The body of a two-finger gripper. Datum: centre on the roll axis, x toward the fingertips, y across the fingers.

- Rear: a spindle flange, 55 mm across, face at x −36, with a 40 mm socket 3 mm deep, four M4 threads on 47 mm and a 3 mm dowel on the same circle. Behind the socket the spindle is hollow, with a 23 mm bore.
- Two worm wheels, 35.5 mm across and 16 mm long at the hub, at y ±23. Their 12 mm pins, along z, run in pressed-in bushes.
- Worm on x, 16 mm across: bearings 19 × 6 mm (outer face x 20) and 21 × 5 mm (outer face x −28.5). It is pressed into the front one last, from behind.
- Gearmotor: 22 mm across, face x −30, flange 22.6 × 32 mm with 3 mm corner radii, M3 on 16 × 26 mm, pilot 21 mm.
- Two 10 mm guide pins at x −20, y ±45.

The hand folds into a gap 130 mm wide. It holds 5 kg, 211 mm ahead of the flange. Rain, mud, grease inside. Twenty a year.

Worm, wheels and guide pins must keep their distances under load, so one block of 6061-T6 holds them all. It is 26 mm thick and 108 mm wide, which leaves 11 mm a side in the folding gap.

Each wheel has a 36 mm chamber right through the block. The wheel goes in from the side, and a bush pressed into each end carries its pin and shuts in the grease. The chambers break into the worm's bore, where the teeth meet.

Behind, a 55 mm boss matches the spindle's flange, and a 39.94 mm pilot centres it. A 37 mm bore inside the boss takes the gearmotor's flange, so the motor hides in the hollow spindle. The load at the flange is 5 × 9.81 × 0.211 = 10.3 N m, little for four M4 screws.

A 13 mm hole in front lets an anvil back the front bearing's inner ring while the worm is pressed in. A cap then closes it.

The part in CadQuery (millimetres):

```python
"""Palm."""

import math
import cadquery as cq

SPINDLE_X = 179
FLANGE_D, FLANGE_PILOT, FLANGE_BOLTS = 55, 40, 47  # the gripper comes off here
PALM_X, PALM_T = 215, 13
FOLLOWER = (-20, 22)
PIN_D = 10

# The gripper's worm and its wheel. Lengths along the worm run from the mesh toward the motor.
MODULE, TEETH, WORM_D = 1.25, 26, 13.5
TAIL, TAIL_BEARING = -20, "707"  # outer face of the tail bearing
HEAD, HEAD_BEARING = 28.5, "7801"  # outer face of the head bearing
SMALL_FACE = HEAD + 1.5
SMALL_END_CAP_D = 13
BEARINGS = {"707": (7, 19, 6), "7801": (12, 21, 5)}
PITCH = {3: 0.5, 4: 0.7, 5: 0.8, 6: 1, 8: 1.25}
CLEAR = {3: 3.4, 4: 4.5, 5: 5.5, 6: 6.6, 8: 9}
SLIP = 0.02
LEAD_IN = 0.5
SMALL_DOWEL_D, SMALL_DOWEL_L = 3, 8  # ISO 2338


def polar(r, angle):
    return r * math.cos(math.radians(angle)), r * math.sin(math.radians(angle))


def rod(d, span, *at):
    """Round bars along x, at their (y, z) places."""
    return (
        cq.Workplane("YZ", origin=(span[0], 0, 0))
        .pushPoints(at or [(0, 0)])
        .circle(d / 2)
        .extrude(span[1] - span[0])
    )


MOTOR_BOLTS, MOTOR_SCREW, MOTOR_SCREW_L, MOTOR_FLANGE_T = (16, 26), 3, 10, 4
SPINDLE_SCREW = 4
SPINDLE_SCREWS = [polar(FLANGE_BOLTS / 2, a) for a in (65, 115, 245, 295)]
SPINDLE_DOWEL = (FLANGE_BOLTS / 2, 0)

GRIP_Y, GRIP_CHAMBER = (MODULE * TEETH + WORM_D) / 2, 36

x, y, face, front = FOLLOWER[0], GRIP_Y + FOLLOWER[1], SPINDLE_X - PALM_X, 25
back = -SMALL_FACE
half = [(back, y + 9), (x + 14, y + 9), (front, GRIP_Y + 14)]
outline = [(p, -q) for p, q in half] + half[::-1]

profile = (
    cq.Sketch()
    .polygon(outline + outline[:1])
    .vertices("not(<X or >X)")
    .fillet(10)
    .reset()
    .vertices("<X")
    .fillet(6)
    .reset()
    .vertices(">X")
    .fillet(12)
    .reset()
)
palm = cq.Workplane("XY", origin=(0, 0, -PALM_T)).placeSketch(profile).extrude(2 * PALM_T)

# Fitting bores with their lead-ins
palm = (
    palm.faces(">Z").workplane(origin=(0, 0, 0))
    .pushPoints([(0, -GRIP_Y), (0, GRIP_Y)])
    .hole(GRIP_CHAMBER)
)
palm = (
    palm.faces(">Z").workplane(origin=(0, 0, 0))
    .pushPoints([(x, -y), (x, y)])
    .hole(PIN_D)
)
palm = palm.faces(">Z").edges("%CIRCLE").filter(lambda e: e.IsClosed()).chamfer(LEAD_IN)

palm = palm.union(rod(FLANGE_D, (face, back)))
palm = palm.union(rod(FLANGE_PILOT - 3 * SLIP, (face - 2.5, face)))
palm = palm.cut(rod(37, (face - 2.5, back)))  # the gear motor's flange
palm = palm.cut(rod(SMALL_DOWEL_D, (face, face + SMALL_DOWEL_L / 2 + 2), SPINDLE_DOWEL))

# The seats of the worm's bearings, from the motor's face, and the anvil's way
tail_r = BEARINGS[TAIL_BEARING][1] / 2
head_r, head_w = BEARINGS[HEAD_BEARING][1] / 2, BEARINGS[HEAD_BEARING][2]
head_floor = -HEAD + head_w + 0.5
worm_bore = (
    cq.Workplane("XY")
    .polyline([
        (back, 0),
        (back, head_r + LEAD_IN),
        (back + LEAD_IN, head_r),
        (head_floor, head_r),
        (head_floor, tail_r),
        (-TAIL, tail_r),
        (-TAIL, SMALL_END_CAP_D / 2),
        (front, SMALL_END_CAP_D / 2),
        (front, 0),
    ])
    .close()
    .revolve(360, (0, 0, 0), (1, 0, 0))
)
palm = palm.cut(worm_bore)

palm = palm.cut(rod(CLEAR[SPINDLE_SCREW], (face, back), *SPINDLE_SCREWS))

# Threads at their major diameter, and the tap drill's hole below them
pitch = PITCH[MOTOR_SCREW]
thread_depth = math.ceil(MOTOR_SCREW_L - MOTOR_FLANGE_T + 1.5 * pitch)
motor_screws = [(p * MOTOR_BOLTS[1] / 2, q * MOTOR_BOLTS[0] / 2) for p in (-1, 1) for q in (-1, 1)]
palm = palm.cut(rod(MOTOR_SCREW, (back, back + thread_depth), *motor_screws))
palm = palm.cut(rod(MOTOR_SCREW - pitch, (back, back + thread_depth + 2 * pitch), *motor_screws))

result = palm
```
